The rear of a drone's battery box, 236 mm wide outside, needs a door that opens in the field with gloved hands, no tools and no loose parts. Measured from the middle of the box's underside, the side walls end 90 mm back; on each, 75 mm back, stand a fixed screw head 7 mm across and 4 mm high at 32 mm up, and the M4 stud of a 30 mm hand knob at 102 mm up. Two battery packs reach from 6.5 to 153 mm up and end 91.5 mm back when pressed home against foam, which pushes back with 35 N each; their plugs stand on top and must stay within reach, rain and vibration are to be expected, and 100 are made a year.

With two pegs and two knobs on the walls, the door can hang on them instead of needing hinges. It is a shallow U of 1.5 mm 5052-H32, laser-cut and bent twice, with 0.2 mm of play over each wall.

Each flange has two L-shaped slots, open at the edge. The door is pushed on from behind and let down 10 mm, and then 70 N of foam can't push it off. The lower slots are 7.4 mm wide, to pass round the screw heads; the upper ones are 4.5 mm, for the studs. Slackened knobs let the door lift off, and tightened ones stop it from rising or rattling.

The inner face lies 91.5 mm back, just where the packs end, so shutting the door seats them. It reaches from 2 to 158 mm up, which covers the packs and leaves their plugs open to the hand.

The part in build123d (millimetres):

```python
"""Box door. Pushed on from behind and let down, it hooks itself on; the knobs need only be slackened. The box's rear stays open above it, so that a hand reaches the plugs."""

from build123d import *

BOX_W = 236
BOX_L = 180
SHEET_T, BEND_R = 1.5, 1.5
END_SCREW_Y = 75
END_SCREW_ZS = (32, 102)
DOOR_Y, DOOR_ZS, DOOR_EDGE, DOOR_PLAY = BOX_L / 2 + BEND_R, (2, 158), 64, 0.2  # its inner face, its height and its flanges' reach
DOOR_SLOTS, DOOR_DROP = (7.4, 4.5), 10  # it hooks on the heads of two screws, and behind the two knobs


def bent_section(plane, *middle):
    """A sheet's section, from the corners of its middle line."""
    with BuildSketch(plane) as section:
        with BuildLine():
            FilletPolyline(*middle, radius=BEND_R + SHEET_T / 2)
        trace(line_width=SHEET_T)
    return section.sketch


x, y, (low, high) = BOX_W / 2 + DOOR_PLAY + SHEET_T / 2, DOOR_Y + SHEET_T / 2, DOOR_ZS
with BuildPart() as door:
    extrude(bent_section(Plane.XY.offset(low), (-x, DOOR_EDGE), (-x, y), (x, y), (x, DOOR_EDGE)), high - low, dir=(0, 0, 1))
    with BuildSketch(Plane.YZ):
        for z, width in zip(END_SCREW_ZS, DOOR_SLOTS):
            SlotCenterPoint((END_SCREW_Y, z - DOOR_DROP / 2), (END_SCREW_Y, z), width)
            SlotCenterPoint((DOOR_EDGE, z - DOOR_DROP), (END_SCREW_Y, z - DOOR_DROP), width)
    extrude(amount=BOX_W, both=True, mode=Mode.SUBTRACT)

result = door.part
```
